The piston drives a rod in a 15 mm air cylinder. Datum: rear face, z = 0, forward positive.

- Seal: soft O-ring 12 x 1.5. It must start to move at 0.06 MPa. At the rear stop the full bore begins at z = 1.4, behind which is a ramp; the bumper gives another 0.5 mm there.
- A separate plate lies at z = 8.5. Between it and the piston sits a brittle ring magnet, 14 x 9 x 3 mm, which must not be squeezed.
- Rod spigot, entering from the plate: 4.48 mm to z = 6.1, then M4, ending at z = -1.2. A gasket 4.5 x 1 seals it.
- Rear bumper: 13 mm across, 1.5 mm thick, hole 7.6 mm for 0.7 mm, then 8.8 mm; fitted after tightening. It lands on the rear cover, whose central pocket, 9 mm across and 0.8 mm deep, takes the piston's boss when the bumper gives.
- Tightened from the rear to 1 N m. Thrust 124 N, rear knocks 430 N.
- Quantity: 1,000 a year.

Low starting pressure calls for a lightly pressed seal. A groove of 12.3 mm root squeezes the 1.5 mm cord by only 10%. The land behind it is 2.2 mm, so the groove stays 0.8 mm ahead of the ramp, and 0.3 mm when the bumper gives.

The hub is 3.1 mm long for a 3 mm magnet. The plate therefore clamps on brass and leaves the magnet 0.1 mm free. In the hub's face a 6.1 mm gland squeezes the gasket by about 19% on the spigot. A 4.5 mm pilot hole centres the piston, and 6 mm of M4 thread follows.

Two 1.5 mm holes on a 10.5 mm circle take a pin driver: 1 N m puts about 95 N on each pin. The bumper then covers them and snaps over an 8.4 mm barb. Brass C360 turns cleanly, and hub, lands, groove and thread come from one chucking, so they run true.

The part in FreeCAD (millimetres):

```python
"""Piston. z = 0 is the rear face; the magnet's hub points to +z. Inside, from the hub: gland, pilot hole, thread."""

import FreeCAD as App
import Part
from FreeCAD import Vector

EDGE = 0.3  # broken edges and lead-ins
PISTON_D = 14.9
PISTON_GROOVE_D, PISTON_GROOVE_W = 12.3, 2
PISTON_REAR_LAND, PISTON_FRONT_LAND = 2.2, 1.2  # the rear land keeps the seal off the ramp when the bumper gives
PISTON_T = PISTON_REAR_LAND + PISTON_GROOVE_W + PISTON_FRONT_LAND
HUB_D, HUB_L = 8.85, 3.1  # carries the magnet
PILOT_HOLE = 4.5
PILOT_HOLE_L = 2.1
GLAND_D, GLAND_L, GLAND_LEAD_D, GLAND_LEAD_L = 6.1, 1.6, 6.6, 0.4  # in the hub's face, closed by the plate
PIN_HOLE_D, PIN_HOLE_L, PIN_CIRCLE = 1.5, 1.5, 10.5  # two holes for the pin driver that tightens the piston
NECK_D, NECK_L, BARB_D, BARB_L = 7.6, 0.7, 8.4, 0.5  # the boss that a bumper snaps on
BOSS_L = NECK_L + BARB_L
SPIGOT_THREAD = 4
PISTON_THREAD_TOP = PISTON_T + HUB_L - GLAND_L - PILOT_HOLE_L


def half_section(points):
    """A face through (diameter, z) points, to be revolved about Z."""
    corners = [Vector(d / 2, 0, z) for d, z in points]
    return Part.Face(Part.makePolygon(corners + corners[:1]))


def bumper_boss(face, way):
    """The neck and barb that hold a bumper, from the piston's face outward."""
    return [(NECK_D, face), (NECK_D, face + way * NECK_L), (BARB_D, face + way * NECK_L), (BARB_D, face + way * (BOSS_L - EDGE)), (BARB_D - 2 * EDGE, face + way * BOSS_L)]


top = PISTON_T + HUB_L
section = half_section([*bumper_boss(0, -1), (SPIGOT_THREAD, -BOSS_L), (SPIGOT_THREAD, PISTON_THREAD_TOP - (PILOT_HOLE - SPIGOT_THREAD) / 2), (PILOT_HOLE, PISTON_THREAD_TOP),
                        (PILOT_HOLE, top - GLAND_L), (GLAND_D, top - GLAND_L), (GLAND_D, top - GLAND_LEAD_L), (GLAND_LEAD_D, top),
                        (HUB_D - 2 * EDGE, top), (HUB_D, top - EDGE), (HUB_D, PISTON_T),
                        (PISTON_D - 2 * EDGE, PISTON_T), (PISTON_D, PISTON_T - EDGE), (PISTON_D, EDGE), (PISTON_D - 2 * EDGE, 0)])
piston = section.revolve(Vector(0, 0, 0), Vector(0, 0, 1), 360)

groove_base = Vector(0, 0, PISTON_REAR_LAND)
groove = Part.makeCylinder(PISTON_D, PISTON_GROOVE_W, groove_base).cut(
    Part.makeCylinder(PISTON_GROOVE_D / 2, PISTON_GROOVE_W, groove_base))
piston = piston.cut(groove)

for x in (PIN_CIRCLE / 2, -PIN_CIRCLE / 2):
    piston = piston.cut(Part.makeCylinder(PIN_HOLE_D / 2, PIN_HOLE_L, Vector(x, 0, 0)))

result = piston
Part.show(result)
```
